Six equal planet gears carry the output stage of a 50 Nm nutrunner, two on each of three fixed spindles.

Requirements:
- 17 teeth, module 0.6, 20°, no profile shift. They mesh with a sun of 13 teeth and a ring of 47, both with a profile shift of +0.3, at 9.17 mm from the sun's axis.
- Each gear turns freely on a hardened 4 mm m6 pin, independently of its twin.
- The carrier leaves 10.4 mm between its faces for each gear.
- Load at 50 Nm: 910 N on the pin, which is 455 N at each of the two meshes; a fifth more at peak. Both directions.
- Speed on the pin: about 1,660 rpm, in grease.
- 2,400 gears a year.

There is little room between pin and teeth. The tooth roots lie at 8.7 mm and the pin takes 4 mm, so a bearing with its own outer ring won't fit. I let 1 mm needles run straight on the pin and make the gear's bore their outer race. At 6.03 mm it leaves about 0.02 mm of clearance on an m6 pin and 1.3 mm of steel under the roots.

The bore must therefore be as hard as a bearing. I turn and hob the gear from 16MnCr5, case-harden it and grind the bore. The case is only a quarter of a module deep, 0.15 mm, so that the small teeth keep a tough core. Grinding thins it in the bore, so I leave only 0.03 mm a side for that, and 0.12 mm of case stays. That is enough: the most heavily loaded of the 15 needles bears about 5 x 910 / 15, or 300 N, and the greatest shear under it lies only about 0.01 mm deep.

A width of 10 mm leaves 0.2 mm at each side. With a form factor of 0.3, bending at the tooth root is 455 / (10 x 0.6 x 0.3), about 250 MPa. The rim under the roots is only as thick as the teeth are high, which adds 30%. The peak adds a fifth, and so does the notch at the root, less what the next tooth shares: 250 x 1.3 x 1.2 x 1.2, about 470 MPa. Case-hardened 16MnCr5 bears about 600 MPa where teeth bend both ways, as a planet's do, so they hold. The bore's chamfers are held to 0.2 mm, to keep the race long.

The model, in build123d:

```python
"""Twin gear."""

from math import acos, cos, hypot, pi, radians, sin, tan
from build123d import *

NEEDLE_PLAY = 0.03  # a needle raceway's bore over size: 0.02 of radial clearance is left on an m6 pin
EDGE = 0.3  # chamfer on turned edges
PLANET = dict(module=0.6, teeth=17, pressure_angle=20, shift=0, backlash=0.04)
TWIN_W = 10
TWIN_RACE = 6


def contour(start, *steps, bore=False):
    """Points (r, z) of a stepped shaft or bore. A step is (diameter, its end, chamfer); two diameters
    make a cone. Corners that stand out are chamfered, except beside a groove, whose chamfer is 0."""
    way, points, z = -1 if bore else 1, [], start
    steps = [((d if isinstance(d, tuple) else (d, d)), end, c[0] if c else EDGE) for d, end, *c in steps]
    for k, ((d0, d1), end, c) in enumerate(steps):
        for d, at, near, along in ((d0, z, k - 1, 1), (d1, end, k + 1, -1)):
            if 0 <= near < len(steps):
                rise = way * (d - steps[near][0][near < k]) / 2
                size = min(c, rise) if steps[near][2] and rise > 0.15 else 0
            else:
                size = c
            size *= d0 == d1
            corner = [(d / 2 - way * size, at), (d / 2, at + along * size)][::along]
            points += [p for p in corner if not points or hypot(p[0] - points[-1][0], p[1] - points[-1][1]) > 1e-6]
        z = end
    return [p for k, p in enumerate(points) if not k or p != points[k - 1]]


def ring_section(*points):
    """A face through points (r, z), to be revolved about z."""
    return Face(Wire.make_polygon([(r, 0, z) for r, z in points]))


def half_section(outside, inside=None):
    """The face between an outer and an inner contour, to be revolved about z."""
    ends = [(0, outside[-1][1]), *(inside or [])[::-1], (0, outside[0][1])]
    if inside and abs(inside[-1][1] - outside[-1][1]) < 1e-6:
        ends.pop(0)
    if inside and abs(inside[0][1] - outside[0][1]) < 1e-6:
        ends.pop()
    return ring_section(*outside, *ends)


def tip_d(gear):
    return gear["module"] * (gear["teeth"] + 2 + 2 * gear["shift"])


def toothed(gear, tip=None, root=None, hub=False):
    """Outline of involute teeth, one of them pointing along +y. With hub, the opening that takes them."""
    m, z, angle = gear["module"], gear["teeth"], radians(gear["pressure_angle"])
    tip, root = (tip or tip_d(gear)) / 2, (root or tip_d(gear) - 4.5 * m) / 2
    base = m * z / 2 * cos(angle)
    thick = m * (pi / 2 + 2 * gear["shift"] * tan(angle)) + gear["backlash"] * (0.5 if hub else -1)

    def spot(r, tooth, side):
        roll = acos(base / max(r, base))
        turn = pi / 2 + 2 * pi * tooth / z + side * (thick / (m * z) + tan(angle) - angle - tan(roll) + roll)
        return Vector(r * cos(turn), r * sin(turn))

    heel = root + (0 if hub else m / 4)  # a hobbed gap is round at its root
    foot, edges = max(heel, base), []
    for k in range(z):
        for side in (-1, 1):
            edges.append(Edge.make_three_point_arc(*(spot(r, k, side) for r in (foot, (foot + tip) / 2, tip))))
            if heel < base:
                edges.append(Edge.make_line(spot(heel, k, side), spot(foot, k, side)))
        edges.append(Edge.make_three_point_arc(*(spot(tip, k, side) for side in (-1, 0, 1))))
        edges.append(Edge.make_three_point_arc(spot(heel, k, 1), spot(root, k + 0.5, 0), spot(heel, k + 1, -1)))
    return Face(Wire(edges))


def tooth_gaps(gear, tip=None):
    """What the hob takes from a blank."""
    return Face(Wire.make_circle(tip_d(gear)), [toothed(gear, (tip or tip_d(gear)) + 0.02).outer_wire()])


TWIN_GEAR = (contour(0, (tip_d(PLANET), TWIN_W)), contour(0, (TWIN_RACE + NEEDLE_PLAY, TWIN_W, 0.2), bore=True))


def spot(place, x=0, y=0, z=0):
    return [round(v, 3) for v in (place * Pos(x, y, z)).position]


with BuildPart() as gear:
    revolve(half_section(*TWIN_GEAR), Axis.Z)
    extrude(tooth_gaps(PLANET), TWIN_W, dir=(0, 0, 1), mode=Mode.SUBTRACT)

result = gear.part
```
